When a box-shaped carriage nears the end of its travel at 90 mm/s, this part presses a roller switch and keeps it pressed for the last 20 mm. It is welded to the box's 1 mm front wall, at the end that leads. Measured from the wall's outer face, the free roller reaches 3.8 mm behind that face, and the switch trips once the roller is pushed to 1 mm in front of it. The box's own corner must not strike the roller. The force is a light spring's. There are two ends to every carriage, so 20 a year are needed.

The roller rests behind the wall's plane, so it has to be picked up before the box arrives. I bend a ramp onto a strip of 8 x 2 mm flat bar. Lying on the wall, the strip's running face stands 2 mm out, which is 1 mm past the trip point.

The bend lies 8 mm beyond the box's end. From there the ramp falls 30 degrees over 15 mm, so its tip drops 7.5 mm, to 5.5 mm behind the wall's face. That is 1.7 mm deeper than the free roller, which therefore always lands on the slope.

The flat is 28 mm long. It keeps the switch down over the last 20 mm and leaves about 17 mm on the flat of the wall for the weld. A single bend in bar stock needs no tooling, and the cam is painted with the box.

CAD program (CadQuery, mm):

```python
"""Switch cam. The running face is z = 0; the ramp falls from the origin toward +X."""

import math
import cadquery as cq

STRIP = 2
CAM_WIDTH = 8
CAM_FLAT = 28
CAM_RAMP = 15
CAM_ANGLE = 30


def set_down(flat, slope, angle, thick, width, plane="XZ"):
    """A strip under the plane's x axis that is bent down by an angle at the origin."""
    turn = math.radians(angle)
    c, s = math.cos(turn), math.sin(turn)
    setback = 2 * thick * math.tan(turn / 2)  # from the corner to the ends of the bend
    return (
        cq.Workplane(plane)
        .moveTo(-flat, 0)
        .lineTo(-setback, 0)
        .tangentArcPoint((setback * c, -setback * s), relative=False)
        .lineTo(slope * c, -slope * s)
        .lineTo(slope * c - thick * s, -slope * s - thick * c)
        .lineTo(setback * c - thick * s, -setback * s - thick * c)
        .tangentArcPoint((-setback, -thick), relative=False)
        .lineTo(-flat, -thick)
        .close()
        .extrude(width / 2, both=True)
    )


cam = set_down(CAM_FLAT, CAM_RAMP, CAM_ANGLE, STRIP, CAM_WIDTH)

result = cam
```
